Fixed rod that holds an air piston while the cylinder slides over it. It also carries air to both sides of the piston. All lengths start at the rod's foot.

- Foot: in a hub seat 20 mm across and 2.5 mm deep, sealed by a 15 × 1.5 O-ring. A plate with an 11 mm hole holds it down.
- Sliding seal for a 10 mm rod: works between 8 and 41 mm.
- Piston: inner face at 47 mm, 7 mm thick, 8.2 mm hole, held by an M8 × 0.75 nut whose floor is at 59 mm. An 8 × 1.5 O-ring seals it on the rod between 48.3 and 50.4 mm.
- A 5.5 mm air tube with a 4 mm nose lies inside. Its air leaves at the rod's far end; the air round it must leave between 43 and 47 mm.
- Force: 593 N pull, 656 N push. The cylinder's guides take side loads.
- Filtered air at 8 bar, 5 to 90 °C.
- 900 needed yearly.

Two air paths and a running seal have to share a 10 mm rod. I turn it from 303 stainless, drill it from both ends, and grind it where the seal runs.

A 6.6 mm bore round the 5.5 mm tube leaves 10.5 mm² for air. That air leaves through a 2.5 mm cross hole at 44.4 mm. The hole lies in a 9.4 mm neck behind a 15° ramp, so the seal passes it at assembly without touching a drilled edge. In service the seal stops short of the ramp.

The smallest section is at the cross hole, with 28 mm². There 656 N gives 23 MPa.

The collar is 2.6 mm thick in its 2.5 mm seat, so the plate clamps it. A shoulder at 47 mm gives the piston a rigid stop. Beyond it the thread begins only at 51.6 mm, which leaves a plain surface for the piston's O-ring. The end, at 58.5 mm, clears the nut's floor by 0.5 mm.

The model, in FreeCAD:

```python
"""Piston rod."""

import math
import FreeCAD as App
import Part
from FreeCAD import Vector

STROKE = 30
LEAD, DRILL_POINT, REAM_SHORT = 0.3, 140, 0.6
SLIP = 0.04
JAW_IN = 25.5
JAW_WALL = 11
PISTON_T = 7
BORE_FLOOR = JAW_IN + JAW_WALL
PISTON_IN = BORE_FLOOR + STROKE
PISTON_OUT = PISTON_IN + PISTON_T
ROD_D = 10
ROD_NECK, ROD_RAMP = (9.4, 4.1), 15  # the ports lie in the neck; the ramp behind it opens the seal's lip
ROD_END_D = 8
ROD_NOSE = (6.8, 1.5)
NUT_CLEAR = 0.5
NUT_T = 6.5
NUT_CAP = 1.5
HUB_FACE = 22
COLLAR = (20, 2.6)
COLLAR_SEAT = 2.5
ROD_FOOT = HUB_FACE - COLLAR_SEAT
ROD_LENGTH = PISTON_OUT + NUT_T - NUT_CAP - NUT_CLEAR - ROD_FOOT
END_PLAY = 0.1
ROD_BORE, ROD_PORT = (6.6, 45.7), (2.5, 63.9)
AIR_TUBE_D = 5.5
AIR_TUBE_BORE = 2.5
AIR_TUBE_NOSE = (4, 3.7)  # bonded into the rod, short of its thread; the shoulder stops on the drill's cone
AIR_TUBE_SHOULDER = ROD_BORE[1] + (ROD_BORE[0] - AIR_TUBE_D) / 2 / math.tan(math.radians(DRILL_POINT / 2))
NOSE_SEAT = AIR_TUBE_SHOULDER + AIR_TUBE_NOSE[1] + END_PLAY


def point_of(d):
    return d / 2 / math.tan(math.radians(DRILL_POINT / 2))


def run_of(rise, slope):
    """The length of a lead-in of that size and angle."""
    return rise / math.tan(math.radians(slope))


def pilot_of(d):
    """The drill that goes before a reamer."""
    return round(d - 0.2, 1)


def lathe(outline):
    """A round body about z, from its (diameter, z) outline."""
    points = [Vector(d / 2, 0, z) for d, z in outline]
    section = Part.Face(Part.makePolygon(points + points[:1]))
    return section.revolve(Vector(0, 0, 0), Vector(0, 0, 1), 360)


def rod_outline():
    collar, end, shoulder = COLLAR[0] - SLIP, ROD_END_D - SLIP, PISTON_IN - ROD_FOOT
    (neck, neck_length), (nose, nose_length) = ROD_NECK, ROD_NOSE
    ramp = [(ROD_D, shoulder - neck_length - run_of((ROD_D - neck) / 2, ROD_RAMP)), (neck, shoulder - neck_length)]
    tip = [(end, ROD_LENGTH - nose_length - (end - nose) / 2), (nose, ROD_LENGTH - nose_length), (nose, ROD_LENGTH)]
    return [(collar - 2 * LEAD, 0), (collar, LEAD), (collar, COLLAR[1]), (ROD_D, COLLAR[1]), *ramp, (neck, shoulder), (end, shoulder), *tip]


rod = lathe([(0, 0), *rod_outline(), (0, ROD_LENGTH)])

# the bore from below, with a lead-in, ending in the drill's point
d, depth = ROD_BORE
rod = rod.cut(lathe([(0, 0), (d + 2 * LEAD, 0), (d, LEAD), (d, depth), (0, depth + point_of(d))]))

# the reamed seat of the air tube's nose
d, pilot = AIR_TUBE_NOSE[0], pilot_of(AIR_TUBE_NOSE[0])
drilled = NOSE_SEAT + REAM_SHORT
rod = rod.cut(lathe([(0, 0), (d, 0), (d, NOSE_SEAT), (pilot, NOSE_SEAT), (pilot, drilled), (0, drilled + point_of(pilot))]))

rod = rod.cut(Part.makeCylinder(AIR_TUBE_BORE / 2, ROD_LENGTH))

# the ports, straight across the neck
rod = rod.cut(Part.makeCylinder(ROD_PORT[0] / 2, 2 * ROD_D, Vector(-ROD_D, 0, ROD_PORT[1] - ROD_FOOT), Vector(1, 0, 0)))

result = rod
Part.show(result)
```
